Needed: 500,000 a year of the moving member of an R134a valve, used at up to 125 °C. It closes outward against a seat and opens when a pin pushes its outer end inward. z = 0 is the housing's inner end, positive outward.

- Housing: 90° seat, 6.7 mm wide at z = 0; 5.5 mm throat to z = 1.55; 90° metal stop down to a 5 mm bore; 1.8 mm guide hole, z = 9.9 to 11.1.
- Seal: O-ring, 2.9 x 1.78 mm, squeezed about 10% when shut. It must stay put when opened at 3.5 MPa.
- Pressure closes the member 0.2 mm further, on to the stop, with 95 N.
- Spring: 2.05 mm inside, 2.95 mm outside, z = 11.1 to 19.1, 5.2 N. The member holds its outer end.
- Pin: meets the member at z = 20.2 ± 0.3; 110 N, 2 mm lift.
- Inner end: no further than z = −2.5 when shut.
- Assembly: enters from the inner end; the spring goes on last.

A wide head on a thin shank would be mostly chips if turned from bar, so I head it cold from C260 brass wire. The seal groove and collar are then turned, because the collar has only 0.05 mm a side in the throat.

The 5.4 mm collar covers 65% of the O-ring's cord, and the head's rim is crimped over the other side. The 1.5 mm mouth between them holds the 1.78 mm cord. The collar also throttles the flow until the ring is clear. Its 90° cone lands on the stop, and is the ramp for fitting the ring.

The 1.75 mm shank slides in the guide. Its tip stays plain until the spring is on, then is upset into a domed 2.5 mm button. The gripping jaws leave a neck of 1.65 mm, which carries 110 N at 51 MPa.

The button is 1 mm high, which puts its top at z = 20.1, and at 20.3 on the stop. At 1.25 mm high, its top would be at 20.55 on the stop, 0.05 mm too far out for the pin.

The model, in CadQuery:

```python
"""Stem. z = 0 is its head's face, 1.7 mm inward of the housing's inner end (the nose) when shut."""

import math

import cadquery as cq

NOSE_L = 0.8
GROOVE_W = 1.3
LAND_L = 1.8
THREAD_L = 3.3
BRIDGE_L = 3.9
THROAT_D = 5.5
GUIDE_D = 1.8
LAND_Z = NOSE_L + GROOVE_W
THREAD_Z = LAND_Z + LAND_L
BRIDGE_Z = THREAD_Z + THREAD_L
BODY_L = BRIDGE_Z + BRIDGE_L
SPRING_L = 8
HEAD_D, HEAD_L, HEAD_R = 6.35, 0.95, 0.2
HEAD_FACE_D, HEAD_BEVEL, HEAD_BACK_D = 5, 0.3, 6.1
CUP_D, CUP_L = 4.7, 0.25  # the head's rim is crimped over the fitted seal, and locks it in a half dovetail
NECK_D, NECK_L = 3.1, 1.7  # groove for the poppet seal
COLLAR_D, COLLAR_L = THROAT_D - 0.1, 0.7
COLLAR_R, CONE_R = 0.2, 0.5  # at the ends of the 90 degree cone: metal stop, and ramp for fitting the seal
SHANK_D = GUIDE_D - 0.05
BUTTON_D, BUTTON_L, BUTTON_DOME = 2.5, 1, 0.3
BUTTON_R, BUTTON_UNDER_R = 0.5, 0.2
BITE_UNDER, BITE_DEPTH, BITE_R = 1.2, 0.05, 0.7  # left in the shank by the jaws that hold it while the button is upset
NECK_Z = HEAD_L - CUP_L
COLLAR_Z = NECK_Z + NECK_L
CONE_Z = COLLAR_Z + COLLAR_L
SHANK_Z = CONE_Z + (COLLAR_D - SHANK_D) / 2
HEAD_GAP = 0.75  # from the head to the nose
NOSE_AT = HEAD_L + HEAD_GAP
SPRING_AT = NOSE_AT + BODY_L
BUTTON_Z = SPRING_AT + SPRING_L
LENGTH = BUTTON_Z + BUTTON_L


def corner(r, z):
    """Selects the sketch's vertex at the given radius and z."""
    return cq.selectors.NearestToPointSelector((r, z, 0))


# Poppet head, seal groove, collar and shank
outline = (
    cq.Sketch()
    .polygon([
        (0, 0), (HEAD_FACE_D / 2, 0), (HEAD_D / 2, HEAD_BEVEL), (HEAD_BACK_D / 2, HEAD_L),
        (CUP_D / 2, NECK_Z), (NECK_D / 2, NECK_Z), (NECK_D / 2, COLLAR_Z),
        (COLLAR_D / 2, COLLAR_Z), (COLLAR_D / 2, CONE_Z),
        (SHANK_D / 2, SHANK_Z), (SHANK_D / 2, BUTTON_Z), (0, BUTTON_Z), (0, 0),
    ])
    .vertices(corner(HEAD_D / 2, HEAD_BEVEL)).fillet(HEAD_R).reset()
    .vertices(corner(COLLAR_D / 2, CONE_Z)).fillet(COLLAR_R).reset()
    .vertices(corner(SHANK_D / 2, SHANK_Z)).fillet(CONE_R).reset()
    .push([(SHANK_D / 2 - BITE_DEPTH + BITE_R, BUTTON_Z - BITE_UNDER)])
    .circle(BITE_R, mode="s")
    .reset()
)
stem = cq.Workplane("XZ").placeSketch(outline).revolve(360, (0, 0, 0), (0, 1, 0))

# Domed button, upset over the spring at assembly
rim = (BUTTON_D / 2, LENGTH - BUTTON_DOME)
dome_r = ((BUTTON_D / 2) ** 2 + BUTTON_DOME ** 2) / (2 * BUTTON_DOME)
half_angle = math.asin(BUTTON_D / 2 / dome_r) / 2
dome_mid = (dome_r * math.sin(half_angle), LENGTH - dome_r * (1 - math.cos(half_angle)))
button = (
    cq.Sketch()
    .segment((0, LENGTH), (0, BUTTON_Z))
    .segment((BUTTON_D / 2, BUTTON_Z))
    .segment(rim)
    .arc(rim, dome_mid, (0, LENGTH))
    .assemble()
    .reset()
    .vertices(corner(*rim)).fillet(BUTTON_R).reset()
    .vertices(corner(BUTTON_D / 2, BUTTON_Z)).fillet(BUTTON_UNDER_R).reset()
)
result = stem.union(
    cq.Workplane("XZ").placeSketch(button).revolve(360, (0, 0, 0), (0, 1, 0))
)
```
